- Job: a flipper's inner plate swings about a track axle that itself turns at up to 107 rpm. This part is the surface on which the plate's plain bush runs.
- It sits on a 25 mm axle sleeve and turns with it.
- Along the axle, from the outer face of a ball bearing as datum: the bearing's inner ring, 28.8 mm across, ends at 0. A plastic belt pulley begins at 10.5 and needs 0.4 mm of play for its growth.
- The acetal bush covers 1.5 to 8 mm. Its bore will be made to suit this part, with 0.3 mm of play.
- Load from the plate, by belt pull and weight: about 100 N across the axle in steady driving, and up to 250 N for moments.
- Dust and dried mud reach it, and nobody will grease it.
- 20 a year.

Running the bush straight on the sleeve would wear an expensive part, so a cheap ring takes the rubbing. Acetal runs dry on hard, smooth metal, and 6061 bar is easy to turn, part off and face to length. Bare 6061 is too soft for this place, though: grit beds itself in the acetal and scores the ring, and the scored ring then wears the bush. So I have the ring hard-anodised, 0.03 mm thick. The sizes below hold after anodising: half of the skin's thickness grows outward on each face, so the ring is turned 0.03 mm smaller outside, 0.03 mm wider in the bore and 0.03 mm shorter.

The ring is 10.1 mm long: the 10.5 mm gap less the play for the pulley. That also carries it past both ends of the bush. The bore is 25.1 mm, so it slides onto the sleeve by hand.

For the outside I take 28.5 mm. It stays within the bearing's inner ring, so it can't rub on the seal or the standing outer ring, and it leaves a wall of 1.7 mm. On 6.5 mm of bush, 100 N gives 100 / (28.5 × 6.5) = 0.54 MPa. At 107 rpm the surface runs at π × 28.5 × 107 / 60 = 160 mm/s, so pressure times speed is 0.086 MPa·m/s. Plain dry acetal takes about 0.1, so it bears this, with little to spare. The 250 N peaks give 1.35 MPa and, at full speed, 0.22 MPa·m/s, but only for moments. A 0.4 mm lead-in at both ends helps the bush on.

The model, in FreeCAD:

```python
"""Journal ring."""

import FreeCAD as App
import Part
from FreeCAD import Vector

SIDE_Y = 170
SLEEVE_D = 25
RING_D = 28.5
PULLEY_YS = (85, 137, 187.5)  # inner faces of the axle's three pulleys, from the robot's middle plane; this ring ends short of the last
STACK_PLAY = 0.4
LEAD_IN = 0.4
BEARINGS = {"6805": (25, 37, 7)}

# sizes after hard anodising, 0.03 thick
outside = RING_D / 2
inside = (SLEEVE_D + 0.1) / 2
length = PULLEY_YS[2] - SIDE_Y - BEARINGS["6805"][2] - STACK_PLAY

# half section (r, z), with a lead-in at each end of the bore and the outside
half = [
    (inside + LEAD_IN, 0),
    (inside, LEAD_IN),
    (inside, length - LEAD_IN),
    (inside + LEAD_IN, length),
    (outside - LEAD_IN, length),
    (outside, length - LEAD_IN),
    (outside, LEAD_IN),
    (outside - LEAD_IN, 0),
]
points = [Vector(r, 0, z) for r, z in half]
profile = Part.Face(Part.makePolygon(points + points[:1]))

result = profile.revolve(Vector(0, 0, 0), Vector(0, 0, 1), 360)
Part.show(result)
```
